On the gantry of the waterjet cell, a ball screw drives the tool carrier left and right. Design the bed for its two bearing supports; 20 a year.

Use the screw's shoulder at the fixed support as datum, on the axis, with z toward the free end. The gantry beam, of S235, has its face 49 mm behind the axis. Both supports are 88 wide and hold the axis 34 mm above their feet. The fixed one covers z = −37 to −2, with M8 screws at z = −29 and −10; the free one covers 713 to 738, with screws at 725. All screws are 35 mm to either side of the axis and reach 13 mm beyond the feet.

The motor's plate stands on the beam and ends at z = −105. The nut's housing, 78 wide, travels between the supports, 28 mm behind the axis. The rails' beds begin 95 mm to each side. Thrust peaks at 4,050 N. The screw must not be bent by its supports.

A ball screw wears quickly if its two bearings are not in line, so both supports should sit on one face that is cut in one pass.

That is why I use a single bar, 847 mm long, and not two short blocks. It runs from the motor's plate to 4 mm past the free support. It is S235, sawn, and welded to the beam with stock. Face and threads are machined after the gantry is stress-relieved, in one set-up with the rails' beds.

The finished bar is 15 mm thick, which makes up the difference between 49 and 34 mm. Its width of 100 mm carries the 88 mm supports with 6 mm to spare on each side. The nut's housing passes 6 mm above it.

Six M8 threads go right through the bar, and the screws use 13 mm of them. The thrust tries to tip the fixed support. Even if its far pair of screws took all of this, each would see 4,050 · 34/(2 · 27) = 2.6 kN.

The part in CadQuery (millimetres):

```python
"""X screw pad."""

import cadquery as cq

SUPPORT_FOOT, MOTOR_SEAT = -34, -125  # from a ball screw's axis and shoulder
PLATE_T = 20
PAD_H = 15
THREAD_L = 712
FIXED_SUPPORT_SCREWS = [(s * 35, z) for z in (-29, -10) for s in (-1, 1)]
FREE_SUPPORT_SCREWS = [(s * 35, THREAD_L + 13) for s in (-1, 1)]

z0, z1 = MOTOR_SEAT + PLATE_T, THREAD_L + 30

result = (
    cq.Workplane("XZ", origin=(0, SUPPORT_FOOT, 0))
    .center(0, (z0 + z1) / 2)
    .rect(100, z1 - z0)
    .extrude(PAD_H)
    .center(0, -(z0 + z1) / 2)
    .pushPoints(FIXED_SUPPORT_SCREWS + FREE_SUPPORT_SCREWS)
    .circle(8 / 2)
    .cutThruAll()
)
```
